Bracket that holds one corner of a small solar panel above a robot's beam. Seen from the panel's end, looking inward, it stands on the beam's left side.

- Datum: the beam's axis, at the panel's end.
- Beam: 90 mm wide, 50 high. Three M6 rivet nuts in its left side have heads standing out to 46.5 mm from the axis. They lie 32 mm in from the panel's end, 11 mm above and below the axis, and 66 mm in, level with it.
- Panel: 400 mm wide, underside 103 mm above the axis, with an M6 insert 145 mm to the left and 26 mm in.
- Load: a quarter of a 6.3 kg panel, or 115 N of wind lift.
- Sun, rain and sand.
- Two per robot, 2,000 a year.

One piece of 3 mm 5052-H32 sheet, laser cut and bent twice, reaches from the beam's side to the panel without welding or press tools.

The first bend makes an upright angle: a web on the beam with the three screw holes, and a front flat facing the panel's end. The second turns a 30 mm shelf inward under the panel. The front flat widens to the left as a 25 mm deep wing, which stiffens the shelf out to the panel's bolt. A notch of 7 mm keeps the two bends apart at their corner.

Wind lift of 115 N acts about 96 mm from the web and gives 11 N m. In the upright angle that is roughly 40 MPa. The weakest place is the neck of the front flat between the notch and the wing's inner corner, 16.5 mm wide and 3 mm thick. There 115 N at 81 mm gives 9.3 N m and about 70 MPa, or about 115 MPa if the panel doesn't keep the shelf from twisting. 5052-H32 yields at about 190 MPa, so the neck holds. Above the beam, the web narrows toward the top.

The part in CadQuery (millimetres):

```python
"""Left leg, on the -x side of the beam.

The beam's axis runs along y at x = 0, z = 192. The front flat's outer face is y = 0, 8 in from the panel's end, and y runs inward.
"""

import cadquery as cq

BEAM_Y = 192
BEND_R = 4
CLEAR = {3: 3.4, 4: 4.5, 5: 5.5, 6: 6.6, 8: 9}
BEAM_W = 90
BEAM_H = 50
NUT_HEAD = 1.5
BEAM_SIDE = BEAM_W / 2 + NUT_HEAD
BEAM_TOP = BEAM_Y + BEAM_H / 2 + NUT_HEAD
PANEL_BASE = 295
PANEL_BOLT_X = 145
PANEL_BOLT_IN = 26
LEG_T, LEG_IN, LEG_FOOT, LEG_STRIP, LEG_WING, LEG_WING_H, LEG_SHELF = 3, 8, 166, 66, 168, 25, 30
LEG_WEB, LEG_WEB_TOP, LEG_NOTCH = 72, 32, 7
LEG_SCREWS = [(24, BEAM_Y - 11), (24, BEAM_Y + 11), (58, BEAM_Y)]


def angle_section(wide, high, thickness, radius):
    """A bent angle with its outer corner on the origin and its legs along +x and +y."""
    return rounded_polygon([(0, 0, radius + thickness), (wide, 0, 0), (wide, thickness, 0),
                            (thickness, thickness, radius), (thickness, high, 0), (0, high, 0)])


def rounded_polygon(corners):
    points = [c[:2] for c in corners]
    outline = cq.Sketch().polygon(points + points[:1])
    for x, y, radius in corners:
        if radius:
            outline = outline.vertices(cq.selectors.NearestToPointSelector((x, y, 0))).fillet(radius).reset()
    return outline


def leg_front():
    """The flat of a leg that faces the robot's end, between its two bends, as (x, z, radius)."""
    bend, top = BEAM_SIDE + LEG_T + BEND_R, PANEL_BASE - LEG_T - BEND_R
    return [(bend, LEG_FOOT, 0), (LEG_STRIP, LEG_FOOT, 3), (LEG_STRIP, PANEL_BASE - LEG_WING_H, 8), (LEG_WING, PANEL_BASE - LEG_WING_H, 3), (LEG_WING, top, 0),
            (bend + LEG_NOTCH, top, 0), (bend + LEG_NOTCH, top - LEG_NOTCH, 3), (bend, top - LEG_NOTCH, 0)]


def leg_web():
    """The flat of a leg that lies on the beam, as (y, z, radius)."""
    bend, top = LEG_T + BEND_R, PANEL_BASE - LEG_T - BEND_R - LEG_NOTCH
    return [(bend, LEG_FOOT, 0), (LEG_WEB, LEG_FOOT, 5), (LEG_WEB, BEAM_TOP, 10), (LEG_WEB_TOP, top, 5), (bend, top, 0)]


def make_right_leg():
    bend = LEG_T + BEND_R
    shelf_from = BEAM_SIDE + bend + LEG_NOTCH
    beam_side = cq.Workplane("YZ", origin=(BEAM_SIDE, 0, 0))
    shelf_end = cq.Plane(origin=(shelf_from, 0, PANEL_BASE), xDir=(0, 1, 0), normal=(-1, 0, 0))

    front = cq.Workplane("XZ").placeSketch(rounded_polygon(leg_front())).extrude(-LEG_T)
    web = beam_side.placeSketch(rounded_polygon(leg_web())).extrude(LEG_T)
    side_bend = (
        cq.Workplane("XY", origin=(BEAM_SIDE, 0, LEG_FOOT))
        .placeSketch(angle_section(bend + 1, bend + 1, LEG_T, BEND_R))
        .extrude(leg_web()[-1][1] - LEG_FOOT)
    )
    shelf = (
        cq.Workplane(shelf_end)
        .placeSketch(angle_section(LEG_SHELF, bend + 1, LEG_T, BEND_R))
        .extrude(-(LEG_WING - shelf_from))
    )

    beam_holes = beam_side.pushPoints(LEG_SCREWS).circle(CLEAR[6] / 2).extrude(LEG_T)
    panel_hole = (
        cq.Workplane("XY", origin=(PANEL_BOLT_X, PANEL_BOLT_IN - LEG_IN, PANEL_BASE))
        .circle(CLEAR[6] / 2)
        .extrude(-LEG_T)
    )
    return front.union(side_bend).union(web).union(shelf).cut(beam_holes).cut(panel_hole)


result = make_right_leg().mirror("YZ")
```
